A speed sensor and a circuit board sit behind a servo motor's rear bearing. The cover keeps coolant off them and carries a 0.8 kg encoder unit on the motor's axis. Measure from the cover's front face; angles are seen from the rear, 90° on top.

- Front neighbour: a shield 123 mm across with a rim 115.98 h7, standing 5 mm into the cover, and a 116 x 1.5 O-ring at the rim's foot. The rim has four M4 threads on a 103 circle at 0, 90, 180 and 270°.
- Inside: a board 86 mm across with lugs at 45° and every 90° out to radius 50.5; its parts reach 16 mm back.
- Rear neighbour, at 32.5 mm: a flange 120 mm across on a 0.5 mm gasket, with a spigot 87.98 h7 x 10 and three M4 screws on a 106 circle at 105, 225 and 345°.
- IP65; 3,000 made yearly.

Two bores set the encoder's axis, so both are turned to H7: 116 on the rim and 88 for the spigot. The rest is a pressure die casting in A380, with side walls near 4 mm and a 3.5 mm rear wall.

The front screws sit in four tubes inside the cover. Their heads seat 10 mm from the front face, so M4 x 16 screws reach 11 mm into the rim and nothing projects outside the 123 mm outline. The tubes stand between the board's lugs and stay outside its 86 mm disc. They stop 0.4 mm short of the rim, which lets the cover seat on its front face.

The wells open on the rear face under the encoder's flange, and the gasket covers them, so the screws need no seals. Three bosses thicken the rear wall for the encoder unit's blind M4 threads. A rebate 2.1 mm long at the mouth takes the O-ring.

The part in FreeCAD (millimetres):

```python
"""Feedback cover."""

import math
import FreeCAD as App
import Part
from FreeCAD import Vector

PITCH = {2.5: 0.45, 3: 0.5, 4: 0.7, 6: 1.0, 8: 1.25, 10: 1.0}  # coarse pitches, but M10 is fine
CLEAR = {2.5: 2.9, 3: 3.4, 4: 4.5, 6: 6.6}
DRILL_POINT = 118
DIE_STOCK = 0.6
DRAFT = 1.5
LEAD = 0.5  # lead-in chamfers
REBATE_W = 2.1
REBATE_DEPTH = 1.15
RIM_D = 116
RIM_L = 5
COVER_D, COVER_END_D, COVER_L = 123, 120.4, 32.5
COVER_WALL, COVER_PCD, COVER_SEAT, COVER_BOSS_R, COVER_WELL = 3.5, 103, 10, 6, 7.6
ADAPTER_PCD = 106
ADAPTER_ANGLE = 105
ADAPTER_SPIGOT_D = 88
ADAPTER_DEPTH = 8.7


def revolved(*corners):
    """A round piece, through corners (radius, z) of half its section."""
    points = [Vector(r, 0, z) for r, z in corners]
    face = Part.Face(Part.makePolygon(points + points[:1]))
    return face.revolve(Vector(0, 0, 0), Vector(0, 0, 1), 360)


def polar(shape, radius, count, start=0):
    """Copies of a shape, spaced evenly on a circle round the Z axis."""
    moved = shape.translated(Vector(radius, 0, 0))
    return [moved.rotated(Vector(0, 0, 0), Vector(0, 0, 1), start + i * 360 / count) for i in range(count)]


def boss_outline(radius, length, z):
    """A boss that is round towards the axis and square towards the wall."""
    a, b = Vector(0, -radius, z), Vector(length, -radius, z)
    c, d = Vector(length, radius, z), Vector(0, radius, z)
    nose = Part.Arc(d, Vector(-radius, 0, z), a).toShape()
    return Part.Wire(Part.makePolygon([a, b, c, d]).Edges + [nose])


def boss(radius, length, top, height, taper):
    """A boss down from z = top, narrowing by its draft."""
    inset = height * math.tan(math.radians(taper))
    return Part.makeLoft([boss_outline(radius, length, top),
                          boss_outline(radius - inset, length - inset, top - height)], True)


def point_of(d):
    return d / 2 / math.tan(math.radians(DRILL_POINT / 2))


def drilled(d, depth):
    """A blind hole down from z = 0, with the drill's point."""
    return revolved((0, 0), (d / 2, 0), (d / 2, -depth), (0, -depth - point_of(d)))


def core_of(d):
    return round(d - PITCH[d] + 0.001, 2 if d < 3 else 1)


def drill_depth(d, depth):
    return depth + 2 * PITCH[d]


def tapped(d, depth):
    """A blind tapped hole down from z = 0."""
    thread = Part.makeCylinder(d / 2, depth, Vector(0, 0, -depth))
    return thread.fuse(drilled(core_of(d), drill_depth(d, depth))).removeSplitter()


def cover_casting():
    outside, end, opening, back = COVER_D / 2, COVER_END_D / 2, ADAPTER_SPIGOT_D / 2 - DIE_STOCK, COVER_L + DIE_STOCK
    bore, ceiling = RIM_D / 2 - DIE_STOCK, COVER_L - COVER_WALL
    shell = revolved((bore, -DIE_STOCK), (outside, -DIE_STOCK), (end, back), (opening + 0.2, back), (opening, ceiling), (bore - 0.9, ceiling))
    inner_corner = [e for e in shell.Edges if isinstance(e.Curve, Part.Circle) and abs(e.Curve.Radius - (bore - 0.9)) < 1e-4]
    shell = shell.makeFillet(1.5, inner_corner)
    # tubes round its own screws
    tube = boss(COVER_BOSS_R + 0.7, COVER_BOSS_R + 1.2, ceiling + 1, ceiling + 1 - RIM_L, DRAFT)
    # bosses for the encoder unit's screws
    encoder_boss = boss(4.5, 5.5, ceiling + 1, 11, 2 * DRAFT)
    cover = shell.multiFuse(polar(tube, COVER_PCD / 2, 4) + polar(encoder_boss, ADAPTER_PCD / 2, 3, ADAPTER_ANGLE)).removeSplitter()
    well = Part.makeCone(COVER_WELL / 2, COVER_WELL / 2 + 0.8, back - COVER_SEAT, Vector(0, 0, COVER_SEAT))
    return cover.cut(polar(well, COVER_PCD / 2, 4))


def cover_cuts():
    bore, opening, floor = RIM_D / 2, ADAPTER_SPIGOT_D / 2, RIM_L + 0.4
    rebate = bore + REBATE_DEPTH
    return {"register": [(rebate + 0.3, 0), (rebate, LEAD), (rebate, REBATE_W), (bore, REBATE_W), (bore, floor), (opening, floor)],
            "opening": [(opening + LEAD, COVER_L), (opening, COVER_L - LEAD), (opening, COVER_L - COVER_WALL - 1)]}


register, opening = cover_cuts().values()
cover = cover_casting().common(revolved(*register[::-1], (COVER_D, 0), (COVER_D, COVER_L), *opening))
screw_hole = Part.makeCylinder(CLEAR[4] / 2, COVER_SEAT)
cover = cover.cut(polar(screw_hole, COVER_PCD / 2, 4))
tapped_hole = tapped(4, ADAPTER_DEPTH).translated(Vector(0, 0, COVER_L))
cover = cover.cut(polar(tapped_hole, ADAPTER_PCD / 2, 3, ADAPTER_ANGLE))

result = cover.removeSplitter()
Part.show(result)
```
